Top of a robot's 300 ml water tank, fixed for good and watertight. Owners look through it to see the level.

Datum: robot's centre, y to the rear, z = 0 on the tank's rim.
- The clear polycarbonate tank's rim: front wall from y 112.5, sides at x ±91.6, rear on radius 168.8, walls 1.8. A notch 30 wide, from y 153.9 back, is left free for a latch. The wall at y 113 is shared: the dust lid's edge covers it up to y 113.2.
- Filler: 16 mm hole at (-30, 136), for a plug made for a 2 mm edge.
- The dust lid is held shut by two 6 × 3 disc magnets, whose lower faces come to z 2 at (±5.5, 119.5). They need partners here.
- Ribs of the robot's shell pass at z 3.7 as the tank slides out.

The tank is turned upside down when dust is emptied. Yearly need: 50,000.

Watertight for good means a weld, and a weld wants the same plastic on both sides, so the lid is clear polycarbonate like the tank. That also shows the water level.

It is a 2 mm plate with the rim's outline and the latch's notch, starting at y 113.5 to stay clear of the dust lid. It ends 1.7 mm below the shell's ribs. A lip, 1.3 mm thick and 2 mm deep, runs round just inside the tank's walls with 0.1 mm of room: it sets the lid in place for welding.

With a flat plate on a flat rim, the weld wouldn't be sure to be watertight: ultrasonic welding melts only patches there. So the plate's underside has a pointed bead all round, which melts first and joins the two along an unbroken line. It is 0.4 mm high, runs along the middle of the plate's seat on the walls, and narrows at 60° to a tip 0.04 mm wide. The bead's base is 0.5 mm wide, which also fits the front wall, where the seat is only about 0.8 mm wide.

The magnets are thicker than the plate. Two 9 mm bosses underneath give them blind seats, 3 mm deep on a 1.2 mm floor, so they end flush at z 2, touch their partners, and never meet the water.

Everything draws upward from a polished two-plate mould. The sprue stands on the free top, across from the filler.

The model, in FreeCAD:

```python
"""Tank lid. Here z = 0 is the ground under the robot; the tank's rim is at z 60.2."""

from math import atan2, cos, degrees, radians, sin, sqrt, tan

import FreeCAD as App
import Part
from FreeCAD import Vector

WALL = 2
DRAFT = 0.75
LEAN = tan(radians(DRAFT))
SIDES = (1, -1)  # left, right
MAGNET_H = 3
MAGNET_SEAT = 6.1
TANK_Y, TANK_HALF, BIN_R = 113, 91, 168.2
BIN_Z = 16.1
BIN_RIM = 60.2
BIN_WALL = 1.8
CATCH_MAGNETS = [(s * 5.5, 119.5) for s in SIDES]
CATCH_Z = BIN_RIM + WALL
BIN_CORNER_R = 1.5
LATCH_W = 26
LATCH_FRONT = 154
FILL_AT, FILL_D = (-30, 136), 16


def bin_plan(inset=0, front=0, z=BIN_RIM):
    """The outline of the bin's tank, or the part of it behind front, with its corners rounded."""
    front = max(front, TANK_Y + inset)
    outside = BIN_CORNER_R + BIN_WALL - inset
    inside = BIN_CORNER_R - 0.3 + inset
    rear = BIN_R - inset
    recess_x = (LATCH_W + 5.2) / 2 + inset
    recess_y = LATCH_FRONT - 0.7 - inset

    # centres of the corners that touch the round rear
    side_x = TANK_HALF - inset - outside
    side_y = sqrt((rear - outside) ** 2 - side_x ** 2)
    latch_x = recess_x + outside
    latch_y = sqrt((rear - outside) ** 2 - latch_x ** 2)
    side_angle = degrees(atan2(side_y, side_x))
    latch_angle = degrees(atan2(latch_y, latch_x))

    # centre x, centre y, radius, start angle, end angle
    half = [
        (side_x, front + outside, outside, -90, 0),
        (side_x, side_y, outside, 0, side_angle),
        (0, 0, rear, side_angle, latch_angle),
        (latch_x, latch_y, outside, latch_angle, 180),
        (recess_x - inside, recess_y + inside, inside, 0, -90),
    ]
    other_half = [(-x, y, r, 180 - end, 180 - start) for x, y, r, start, end in half[::-1]]

    arcs = []
    for x, y, r, start, end in half + other_half:
        angles = [radians(a) for a in (start, (start + end) / 2, end)]
        arcs.append([Vector(x + r * cos(a), y + r * sin(a), z) for a in angles])

    edges = []
    for arc, following in zip(arcs, arcs[1:] + arcs[:1]):
        edges.append(Part.Arc(*arc).toShape())
        if arc[2].distanceToPoint(following[0]) > 1e-5:
            edges.append(Part.makeLine(arc[2], following[0]))
    return Part.Wire(edges)


def rim_plan(inset=0, front=0, z=BIN_RIM):
    """The same at the rim, where the draft has widened it."""
    return bin_plan(inset - (BIN_RIM - BIN_Z) * LEAN, front, z)


def prism(wire, height):
    return Part.Face(wire).extrude(Vector(0, 0, height))


def disc(d, at, start, end):
    return Part.makeCylinder(d / 2, end - start, Vector(at[0], at[1], start))


lid = prism(rim_plan(), WALL).common(
    Part.makeBox(200, 200 - TANK_Y - 0.5, WALL, Vector(-100, TANK_Y + 0.5, BIN_RIM))
)
lip = prism(rim_plan(BIN_WALL + 0.1, TANK_Y + 1.35), -2).cut(
    prism(rim_plan(BIN_WALL + 1.4, TANK_Y + 2.65), -2)
)

# a pointed bead along the middle of the seat, drawn as moulded: it melts as the lid is welded to the rim
bead_h = 0.4
taper = bead_h * tan(radians(30))
bead_outside = Part.makeLoft([
    rim_plan(BIN_WALL / 2 - 0.25, TANK_Y + 0.62),
    rim_plan(BIN_WALL / 2 - 0.25 + taper, TANK_Y + 0.62 + taper, BIN_RIM - bead_h),
], True, True)
bead_inside = Part.makeLoft([
    rim_plan(BIN_WALL / 2 + 0.25, TANK_Y + 1.12),
    rim_plan(BIN_WALL / 2 + 0.25 - taper, TANK_Y + 1.12 - taper, BIN_RIM - bead_h),
], True, True)
bead = bead_outside.cut(bead_inside)

seats = [disc(9, at, CATCH_Z - MAGNET_H - 1.2, BIN_RIM) for at in CATCH_MAGNETS]
lid = lid.multiFuse([lip, bead] + seats).removeSplitter()

lid = lid.cut(disc(FILL_D, FILL_AT, BIN_RIM, BIN_RIM + WALL))
for at in CATCH_MAGNETS:
    lid = lid.cut(disc(MAGNET_SEAT, at, CATCH_Z - MAGNET_H, CATCH_Z))

result = lid
Part.show(result)
```
